A suction frame hangs from a handle by a plug-in coupling. This sliding pin holds the plug. Distances run along the pin from the plug's vertical axis.

- Plug: 20 mm, with an 11 mm neck. Above the neck is a 17 mm head, its underside 3 mm above the pin's axis. Round the head a skirt, 17 to 20 mm in diameter, hangs 1.2 mm lower.
- The head rests on the pin with 530 N. The pin must not come out until the frame is lifted, for which the plug has 2 mm of room.
- Socket: 10 mm bore, starting 10 mm out; a vertical 3 mm key crosses it at 15.5 mm.
- Spring: 9.4 mm outside, in a room from 21 to 38 mm, pressing inward.
- Beyond it a 6.2 mm guide bore, then a knob with an M6 thread starting at 92.5 mm.
- 120 a year; pulled many times a day.

The head needs a flat to lie on and the skirt needs something to catch on, so the pin's front is stepped. The front lip is milled flat 3 mm above the axis, out to a radius of 8.3 mm from the plug's axis. Behind it the top drops to 1.5 mm. The skirt hangs into that step with 0.3 mm to spare and blocks the pin until the frame is lifted 1.2 mm.

The lip bears over roughly 17 mm², since its rear edge is curved, which gives 31 MPa. With that on a small edge that is used daily, I choose 42CrMo4, blackened.

The tip stands 5.8 mm from the plug's axis, clear of the neck. It must withdraw past 10 mm, so the travel is 4.5 mm. A 3.1 mm slot, 7.6 mm long, runs on the key. It stops the pin both ways and keeps the lip upright.

The front is 9.96 mm. At 21 mm it steps down to a 6 mm rod, which gives the spring its shoulder and ends in the M6 thread. The slender rod is turned in three lengths, each close to the collet.

CAD program (CadQuery, mm):

```python
"""Pull pin. x is up. The plug's head lies on its flat lip, with 30 MPa at 50 kg. The cap's skirt hangs behind the lip, so the pin comes out only when the frame is lifted."""

import cadquery as cq

PULL_PIN_END = 92
PULL_PIN_D, PULL_PIN_HEAD, PULL_PIN_ROD_D, PULL_PIN_THREAD_L, PULL_PIN_TRAVEL = 10, (5.8, 21), 6, 12, 4.5
PULL_PIN_LIP, PULL_PIN_LIP_R, PULL_PIN_STEP, PULL_PIN_STEP_END, PULL_PIN_KEY_AT, PULL_PIN_KEY = 3, 8.3, 1.5, 13, 15.5, (3, 24)

KNOB_AT, KEY_SLOT_W = PULL_PIN_END + 0.5, PULL_PIN_KEY[0] + 0.1
KEY_SLOT_AT, KEY_SLOT_L = PULL_PIN_KEY_AT - PULL_PIN_TRAVEL / 2, PULL_PIN_TRAVEL + KEY_SLOT_W

d, (tip, back), end = PULL_PIN_D - 0.04, PULL_PIN_HEAD, KNOB_AT + PULL_PIN_THREAD_L

head = (
    cq.Workplane("XY", origin=(0, 0, tip))
    .circle(d / 2)
    .extrude(back - tip)
    .faces("<Z").edges().chamfer(0.2)
    .faces(">Z").edges().chamfer(0.3)
)
rod = (
    cq.Workplane("XY", origin=(0, 0, back))
    .circle(PULL_PIN_ROD_D / 2)
    .extrude(end - back)
    .faces(">Z").edges().chamfer(0.6)
)
above_lip = cq.Workplane("XY", origin=(PULL_PIN_LIP, 0, 0)).box(
    d - PULL_PIN_LIP, 2 * d, PULL_PIN_STEP_END, centered=(False, True, False)
)
step = (
    cq.Workplane("YZ", origin=(PULL_PIN_STEP, 0, 0))
    .rect(2 * d, 2 * PULL_PIN_STEP_END)
    .circle(PULL_PIN_LIP_R)
    .extrude(d)
)
# the key in this slot holds the lip upright, and ends the travel both ways
key_slot = (
    cq.Workplane("YZ")
    .center(0, KEY_SLOT_AT)
    .slot2D(KEY_SLOT_L, KEY_SLOT_W, 90)
    .extrude(d, both=True)
)

result = head.union(rod).cut(above_lip).cut(step).cut(key_slot)
```
